- Carries a swinging motor plate whose spring presses a pinion into a rack. Two per machine: one lies flat on a deck, one stands on edge.
- Datum: the pinion's axis; y toward the rack; z = 0 is the face on which the plate slides.
- Motor plate: 5.9 mm thick. Its M6 shoulder screws stand at (70, 0), (-40, 0) and (70, -21), and an M6 release cam at (45, 0).
- Pinion: its hub, 22 mm across, passes through the bracket; its teeth, 33 mm across, lie beyond it, from z -25 to -39. It backs off 3.4 mm, and must come out toward the rack.
- Spring: 14 mm across, 145 N, 38 mm long, at x -62 from y -28 to 10, level with the plate's mid-thickness.
- Lying flat: deck at z -15, with M5 threads at (-45.5, -27) and (88, -27).
- On edge: deck at y -33.5, M5 screws from below at x -30 and 50, z -7.5; a beam passes at y 12.5.
- The plate rubs under dust.
- 600 a year.

One bracket that fits both positions halves the number of spare parts. It therefore has two sets of fixings: counterbored M5 holes through the face for lying flat, and M5 threads in the lower edge for standing.

It is milled from 6061 bar, 15 mm thick below the sliding face and 167 mm long. That thickness gives the edge threads their wall and the bracket a foot to stand on. The upper edge ends at y 11, which leaves 1.5 mm under the beam.

A notch of 21 mm radius, open toward the rack, clears the pinion's hub by 10 mm in mesh and by 6.6 mm when it is backed off. On the bench, the gearmotor slides out with the pinion still on its shaft.

The spring pushes from a lug, 20 mm wide, with a pocket 2 mm deep that keeps the coil in place. The face is relieved by 5 mm under the coil, since it reaches 4 mm below that face. The sliding face is bare aluminium, so its wear under dust is to be tested.

The model, in build123d:

```python
"""Drive bracket. Lies flat or stands on its edge; the motor plate swings on z = 0."""

from collections import namedtuple
from build123d import *

BACK = (0, 1, 0)
FRONT = (0, -1, 0)
UP = (0, 0, 1)
DOWN = (0, 0, -1)
PITCH = {2: 0.4, 3: 0.5, 4: 0.7, 5: 0.8, 6: 1, 8: 1.25, 12: 1.5, 16: 1, 20: 1, 22: 1}
CLEAR = {2: 2.4, 3: 3.4, 4: 4.5, 5: 5.5, 6: 6.6, 8: 9}
M5_CBORE = (10, 5.5)
PIVOT_X = 70
GUIDE_PIN_X = -40
KEEPER_Y = -21
CAM_X = 45
MOTOR_PLATE_T = 5.9
SPRING_X = -62
SPRING_Y = -28
SPRING_D = 14
SPRING_FITTED = 38
BRACKET_X, BRACKET_Y, BRACKET_T, BRACKET_NOTCH = (-72, 95), (-33.5, 11), 15, 21
LUG_W, LUG_H, SPRING_POCKET = 20, 12, 2
BRACKET_FACE_SCREWS, BRACKET_EDGE_SCREWS = [(-45.5, -27), (88, -27)], (-30, 50)
Drilled = namedtuple("Drilled", "at along d depth tap tap_depth sink ream flat pitch", defaults=(0, 0, 0, False, False, 0))


def tapped(m, at, along, deep, pitch=0):
    """A thread of size m, drilled two pitches deeper."""
    pitch = pitch or PITCH[m]
    return Drilled(at, along, round(m - pitch + 0.01, 1), deep + 2 * pitch, m, deep, pitch=pitch)


def block(xs, ys, zs, mode=Mode.ADD):
    with Locations((sum(xs) / 2, sum(ys) / 2, sum(zs) / 2)):
        Box(abs(xs[1] - xs[0]), abs(ys[1] - ys[0]), abs(zs[1] - zs[0]), mode=mode)


def outline(points, mode=Mode.ADD):
    area = sum(a[0] * b[1] - a[1] * b[0] for a, b in zip(points, [*points[1:], points[0]]))
    Polygon(*(points if area > 0 else points[::-1]), align=None, mode=mode)


def turned(profile, at=(0, 0, 0), along=UP, mode=Mode.ADD):
    """Revolves a profile of (radius, height) about a line."""
    axis = Plane(at, z_dir=along)
    with BuildSketch(Plane(at, x_dir=axis.x_dir, z_dir=-axis.y_dir)) as half:
        outline(profile)
    revolve(half.sketch, Axis(at, along), mode=mode)


def pad(w, h, r, length, plane=Plane.XY, at=((0, 0),), mode=Mode.ADD):
    with BuildSketch(plane) as face:
        with Locations(*at):
            RectangleRounded(w, h, r)
    extrude(face.sketch, length, mode=mode)


def drill(holes):
    for h in holes:
        r, mouth = h.d / 2, (h.tap or h.d) / 2
        top = [(h.sink / 2, 0), (mouth, h.sink / 2 - mouth)] if h.sink else [(mouth, 0)]
        thread = [(mouth, h.tap_depth), (r, h.tap_depth)] if h.tap else []
        turned([(0, 0), *top, *thread, (r, h.depth), (0, h.depth + (0 if h.flat else 0.6 * r))], h.at, h.along, Mode.SUBTRACT)


LUG_X = (SPRING_X - LUG_W / 2, SPRING_X + LUG_W / 2)
LUG_FACE = SPRING_Y + SPRING_POCKET
SPRING_RELIEF = SPRING_D / 2 + 1 - MOTOR_PLATE_T / 2
SHOULDER_SCREWS = [(PIVOT_X, 0), (GUIDE_PIN_X, 0), (PIVOT_X, KEEPER_Y)]
BRACKET_HOLES = [*[tapped(6, (*p, 0), DOWN, BRACKET_T + 2) for p in (*SHOULDER_SCREWS, (CAM_X, 0))],
                 *[h for p in BRACKET_FACE_SCREWS for h in (Drilled((*p, 0), DOWN, CLEAR[5], BRACKET_T), Drilled((*p, 0), DOWN, *M5_CBORE, flat=True))],
                 *[tapped(5, (x, BRACKET_Y[0], -BRACKET_T / 2), BACK, 12) for x in BRACKET_EDGE_SCREWS],
                 Drilled((SPRING_X, LUG_FACE + 5, MOTOR_PLATE_T / 2), FRONT, SPRING_D + 1, SPRING_POCKET + 5, flat=True)]


def bracket_outline():
    with BuildSketch() as plan:
        with Locations((sum(BRACKET_X) / 2, sum(BRACKET_Y) / 2)):
            Rectangle(BRACKET_X[1] - BRACKET_X[0], BRACKET_Y[1] - BRACKET_Y[0])
        with Locations((0, BRACKET_NOTCH)):
            SlotCenterToCenter(2 * BRACKET_NOTCH, 2 * BRACKET_NOTCH, rotation=90, mode=Mode.SUBTRACT)
    return plan.sketch


with BuildPart() as bracket:
    extrude(bracket_outline(), -BRACKET_T)
    block(LUG_X, (BRACKET_Y[0], LUG_FACE), (0, LUG_H))
    pad(2 * LUG_W, 2 * SPRING_FITTED, 5, -SPRING_RELIEF, at=[(LUG_X[0], LUG_FACE + SPRING_FITTED)], mode=Mode.SUBTRACT)
    drill(BRACKET_HOLES)

result = bracket.part
```
